One removable rotor arm plugs into a quadcopter's frame through this piece, which sits between two plates 29 mm apart. From a datum plane across the arm's axis, the plates' M3 holes lie 6 and 17.5 mm inward, 11.5 mm either side; M2.5 shell screws arrive 20 mm above and below the axis, beyond plate slots 4.6 mm long and 10.6 mm wide, centred 2 mm inward; a 15 mm receptacle fills 13 to 22 mm inward, with a 2.5 mm locating rib below; the arm's 21.95 mm spigot reaches 12.5 mm inward, seats its flange 22 mm outward, seals in the bore with a 1 mm O-ring 14 mm outward, and has a 3.05 mm slot on top, ending 5.2 mm inward, 4 mm left of the axis looking outward (right on arms that must be refused); and the hand-turned M26 x 1 collar, skirt bore 26.4 mm, must not shake loose. Full thrust is 18 N upward, 231 mm outward, and 200 are needed a year.

Bore, seat and thread must share one axis, so they are turned from 7075-T6 bar, and the block is milled around them. The 22 mm bore guides the spigot over 32.7 mm, between the spigot's 0.6 mm end chamfer and the 1.2 mm lead-in that eases its O-ring into the mouth. Thrust then presses its inner end with 18 x 210.2 / 32.7 = 116 N and the nose's mouth with 116 + 18 = 134 N, which the nose's thinnest wall, 1.2 mm, bears easily.

A hole for a 3 mm dowel enters from the top, 7 mm inward and 4 mm left. The right arm's slot passes the dowel; a wrong arm meets it 7 mm before its flange seats. The thread fills the nose's last 4.5 mm, so the collar closes in four turns. A groove 11 mm outward takes an O-ring that rubs in the collar's skirt.

Eight M3 threads, 6 mm deep, tie the block to both plates. Two ears, 10 mm wide and 4 mm thick, pass through the plates' slots to meet the shell screws. Four scallops lighten the block round the receptacle.

The model, in CadQuery:

```python
"""Arm socket CCW. z = 0 is the datum plane; z runs outward along the arm's axis, y is up, and x is left, looking outward."""

import cadquery as cq

BOND = 0.1  # glue line
SHELL_SCREW_Z = 20
GAP_HALF = 14.5
SOCKET_L = 22
SOCKET_W = 30
SOCKET_FILLET = 1.5
SOCKET_SCREW_Z, SOCKET_SCREW_T, SOCKET_THREAD = (-6, -17.5), 11.5, 6
SCALLOP_D, SCALLOP_R, SCALLOP_L = 13, 15.3, 8  # they lighten the block round the receptacle
EAR_W, EAR_T, EAR_TOP = 10, 4, 23
NOSE_L, SOCKET_BORE, SOCKET_DEPTH = 22, 22, 35
LOCK_D, LOCK_PITCH, LOCK_TURNS, LOCK_RELIEF_D, LOCK_RELIEF_W = 26, 1, 4, 24.4, 2
DRAG_Z, DRAG_ROOT_D = 11, 24.8  # groove of the O-ring that keeps the collar from shaking loose
KEY_HOLE = 2.98
KEY_L = 6
KEY_Z = -7
KEY_OFFSET = 4  # to one side for each hand of propeller: an arm of the other hand stops short of thread and plug
PLUG_D = 15
PLUG_RIB = (2.5, 9, 3)  # width, reach from the axis, length: its slot sets the angle and depth of each half
RIB_SLOT_W = PLUG_RIB[0] + BOND
FERRULE_D = 21.95
SEAL_GROOVE_W = 1.3


def turned(plane, *points):
    """A closed outline of radius and height, revolved about the plane's upright axis."""
    return cq.Workplane(plane).polyline(points).close().revolve(360, (0, 0, 0), (0, 1, 0))


def rib_slot():
    """Takes the rib of a connector half; it runs from z = 0 into the piece, below the axis."""
    reach = FERRULE_D / 2 + 1
    return cq.Workplane("XY").center(0, -reach / 2).rect(RIB_SLOT_W, reach).extrude(PLUG_RIB[2])


PITCHES = {2: 0.4, 2.5: 0.45, 3: 0.5}


def tapped(d, depth):
    """A blind tapped hole down from y = 0, with its pilot two and a half pitches deeper."""
    r, end = (d - PITCHES[d]) / 2, depth + 2.5 * PITCHES[d]
    return turned("XY", (0, 0), (d / 2, 0), (d / 2, -depth), (r, -depth), (r, -end), (0, -end - 0.6 * r))


hand = 1

relief = NOSE_L - LOCK_TURNS * LOCK_PITCH - 0.5
block = cq.Workplane("XY").rect(SOCKET_W, 2 * GAP_HALF).extrude(-SOCKET_L).edges("|Z").fillet(SOCKET_FILLET)
ears = cq.Workplane("XY").rect(EAR_W, 2 * EAR_TOP).extrude(-EAR_T).edges("|Z").fillet(2)
nose = turned(
    "XZ",
    (0, 0),
    (LOCK_D / 2, 0),
    (LOCK_D / 2, relief - LOCK_RELIEF_W),
    (LOCK_RELIEF_D / 2, relief - LOCK_RELIEF_W),
    (LOCK_RELIEF_D / 2, relief),
    (LOCK_D / 2, relief),
    (LOCK_D / 2, NOSE_L - 0.7),
    (LOCK_D / 2 - 0.7, NOSE_L),
    (0, NOSE_L),
)
drag_groove = (
    cq.Workplane("XY", origin=(0, 0, DRAG_Z - SEAL_GROOVE_W / 2))
    .circle(LOCK_D / 2)
    .circle(DRAG_ROOT_D / 2)
    .extrude(SEAL_GROOVE_W)
)
scallops = (
    cq.Workplane("XY", origin=(0, 0, -SOCKET_L))
    .polarArray(SCALLOP_R, 0, 360, 4)
    .circle(SCALLOP_D / 2)
    .extrude(SCALLOP_L)
)
floor = NOSE_L - SOCKET_DEPTH
bore = turned(
    "XZ",
    (0, NOSE_L),
    (SOCKET_BORE / 2 + 0.5, NOSE_L),
    (SOCKET_BORE / 2, NOSE_L - 1.2),
    (SOCKET_BORE / 2, floor),
    (PLUG_D / 2 + BOND / 2, floor),
    (PLUG_D / 2 + BOND / 2, -SOCKET_L),
    (0, -SOCKET_L),
)
socket = block.union(ears).union(nose).cut(drag_groove).cut(scallops).cut(bore)

screw_hole = tapped(3, SOCKET_THREAD).translate((0, GAP_HALF, 0))
for z in SOCKET_SCREW_Z:
    for t in (1, -1):
        place = (t * SOCKET_SCREW_T, 0, z)
        socket = socket.cut(screw_hole.translate(place)).cut(screw_hole.mirror("XZ").translate(place))

shell_holes = (
    cq.Workplane("XY")
    .pushPoints([(0, s * SHELL_SCREW_Z) for s in (1, -1)])
    .circle(2.5 / 2)
    .extrude(-EAR_T)
)
key_hole = (
    cq.Workplane("XZ", origin=(hand * KEY_OFFSET, GAP_HALF, KEY_Z))
    .circle(KEY_HOLE / 2)
    .extrude(KEY_L + 1)
)
socket = socket.cut(shell_holes).cut(key_hole).cut(rib_slot().translate((0, 0, -SOCKET_L)))

result = socket
```
